A cable bundle crosses from a robot's turning head to its lower arm and needs a support out to the side. The datum is the turning axis on the head's flat top, x to the rear and y to the arm's side. The top is round and ends about 176 mm from the axis. It offers two M8 threads, 15 mm deep, at x = 58, y = 148 and at x = 102, y = 138. Keep clear of a stop post that stands on the top from x = 41 to 105 and y = 79 to 117, and of a fork-lift pad at x = 83 to 127 that runs out to y = 222, its upper face 1 mm below the top. The bundle is held by a clamp centred at x = 88, y = 292, level with the head's top or a few millimetres above. The clamp's two 6.6 mm holes are 56 mm apart along y. The moving bundle loads it with up to 50 N, up or down. Make 1,200 a year, for use in oil mist.

Both faces lie at nearly the same height, so a flat plate does the job without a bend: DC01, laser-cut and powder-coated, 84 x 212 mm with 8 mm corners.

The clamp overhangs the screws by about 149 mm, and this sets the thickness. At 4 mm, 50 N bends it by some 0.6 mm, and the stress through the two 9 mm screw holes is 42 MPa. Cold-rolled DC01 is normally sold only up to 3 mm, so order the 4 mm sheet as hot-rolled, pickled DD11, which is as stiff and easily bears this stress.

The two screws stand 45 mm apart along the head's edge, so they also stop the plate from turning when the bundle pulls fore and aft. Behind them the plate runs on to y = 122, and this heel bears on the head when the bundle lifts.

At the outer end, two 8.7 mm holes take M6 press nuts for the clamp, with almost 10 mm of metal beyond the last one.

CAD program (FreeCAD, mm):

```python
"""Head tray."""

import FreeCAD as App
import Part
from FreeCAD import Vector

CLEAR = {3: 3.4, 4: 4.5, 5: 5.5, 6: 6.6, 8: 9, 10: 11, 12: 13.5, 16: 17.5}
SADDLE_PITCH = 56
TRAY_SCREWS = [(58, 148), (102, 138)]
PRESS_NUT = {5: (6.4, 8.7, 2), 6: (8.7, 11, 4)}  # self-clinching: hole, body, height
TRAY_CLAMP = (88, 292)

t = 4
u0, u1, v0, v1 = 46, 130, 122, 334
radius = 8

holes = [(u, v, CLEAR[8]) for u, v in TRAY_SCREWS]
holes += [(TRAY_CLAMP[0], TRAY_CLAMP[1] + side, PRESS_NUT[6][0]) for side in (-SADDLE_PITCH / 2, SADDLE_PITCH / 2)]

tray = Part.makeBox(u1 - u0, v1 - v0, t, Vector(u0, v0, 0))
tray = tray.makeFillet(radius, [e for e in tray.Edges if e.BoundBox.ZLength > t / 2])

result = tray.cut([Part.makeCylinder(d / 2, t + 2, Vector(u, v, -1)) for u, v, d in holes])
Part.show(result)
```
